An exhaust flap in a vacuum pump opens 47 times a second and needs something to limit its lift.
- The flap is stainless spring strip, 0.3 thick and 34 wide, lying on a flat floor. Measured from its root line, two fingers reach 25 mm forward and the heel 16 mm back.
- Two M4 cap screws, 18 apart and 10 mm behind the root line, hold flap and stop together.
- The fingers cover 12 mm gas holes centred 16 mm ahead of the root line. The flap must be able to rise at least 1.7 mm there.
- Bending stress in the flap stays under 400 MPa (E = 193 GPa).
- The well around it runs from 18 mm behind the root line to 28 mm ahead.
- Hot mineral oil and air.
- 1,800 a year.

A sharp bend would make the flap fold at one line, so the stop has to be a curve that the flap can wrap onto. The stress is E·t/2R = 193,000 × 0.3 / (2 × 82) = 353 MPa on an 82 mm radius, inside the limit.

Bending 2 mm stainless sheet by 7° round that curve gives 16 × tan 7° = 1.96 mm of lift over the gas holes. The curve ends 5 mm behind the root line. That leaves the 4.5 mm screw holes 2.7 mm clear of the bend, and the screw heads sit on flat metal.

The blank is a plain rectangle as wide as the flap. It backs both fingers to their tips and clamps the whole heel. Laser cutting needs no special tool, but the bend does: a standard brake punch would bend the sheet far too sharply. A simple punch and die shaped to the curve, slightly tighter to allow for springback, are worth making at 1,800 a year. 304 needs no coating in the oil.

The part in OpenSCAD (millimetres):

```openscad
// Flap stop.

$fn = 96;

CLEAR_4 = 4.5;
FINGERS = [-9, 9];
FLAP_W = 34;
FLAP_HEEL = 16;
FLAP_L = 25;
FLAP_SCREW = -10;
FLAP_LIFT = 7;
STOP_T = 2;
STOP_R = 80;  // the stop's curve keeps the flap's root under 360 MPa
BEND_STEPS = 16;
eps = 0.01;

// Points along the bend, from the flat heel to the lifted flap.
function bend(r) =
    let (outer = STOP_R + STOP_T)
    [for (i = [0 : BEND_STEPS])
        let (a = FLAP_LIFT * i / BEND_STEPS)
        [r * sin(a) - outer * tan(FLAP_LIFT / 2), outer - r * cos(a)]];

function reversed(points) = [for (i = [len(points) - 1 : -1 : 0]) points[i]];

module outline() {
    x = FLAP_L * cos(FLAP_LIFT);
    z = FLAP_L * sin(FLAP_LIFT);
    polygon(concat(
        [[-FLAP_HEEL, 0]],
        bend(STOP_R + STOP_T),
        [[x, z], [x - STOP_T * sin(FLAP_LIFT), z + STOP_T * cos(FLAP_LIFT)]],
        reversed(bend(STOP_R)),
        [[-FLAP_HEEL, STOP_T]]
    ));
}

module stop() {
    difference() {
        rotate([90, 0, 0])
            linear_extrude(FLAP_W, center = true)
                outline();
        for (y = FINGERS)
            translate([FLAP_SCREW, y, -eps])
                cylinder(d = CLEAR_4, h = STOP_T + 2 * eps);
    }
}

stop();
```
